Between a toy's gear motor and its crank, something has to set how far out the crank sits. The motor's shaft is 5.4 mm round with two flats 3.7 mm apart; measured from the robot's centre, the flats start at a shoulder at 10.5 mm and the shaft ends at 18.5 mm. A fixed plate with a 10 mm hole round the shaft fills the space from 9.4 to 12.4 mm. Outside this piece come a crank hub and a crank disc, 3 mm thick each, which must turn clear of the plate, and a screw in the shaft's end must be able to clamp all three against the shoulder. A child pushes it on by hand, and 60,000 are used a year.

The thickness has two jobs. It must carry the hub past the plate's face at 12.4 mm, and with 6 mm of hub and disc outside it, the stack must be longer than the 8 mm of flats. At 3 mm the hub starts at 13.5 mm, 1.1 mm clear of the plate, and the stack ends 1 mm beyond the shaft, so the screw pulls on wood and not on the shaft's end.

Plywood sheet gives that thickness directly, and the laser cuts the ring. Its outside is 9 mm, which leaves 0.5 mm all round in the plate's hole. The bore copies the shaft, 3.7 mm across the flats and 5.5 mm on the round, so it can't pass the shoulder. The thinnest wall is 1.75 mm.

CAD program (FreeCAD, mm):

```python
"""Crank collar. It stops on the shoulder of the flats, inside the motor plate's hole, and holds hub and disc off the plate."""

import FreeCAD as App
import Part
from FreeCAD import Vector

PLY = 3  # each lot of sheets is measured, and the joints are cut to that thickness
SHAFT_D = 5.4
SHAFT_FLATS = 3.7
COLLAR_D = 9
BORE_PLAY = 0.1  # on the round of the output shaft; the flats are a push fit


def two_flats(diameter, flats, height):
    """A round bar with flats above and below."""
    width = diameter + 1
    bar = Part.makeCylinder(diameter / 2, height)
    return bar.common(Part.makeBox(width, flats, height, Vector(-width / 2, -flats / 2, 0)))


def shaft_hole():
    """For the TT output shaft: it is pushed on by hand, and the flats drive."""
    return two_flats(SHAFT_D + BORE_PLAY, SHAFT_FLATS, PLY)


result = Part.makeCylinder(COLLAR_D / 2, PLY).cut(shaft_hole()).removeSplitter()
Part.show(result)
```
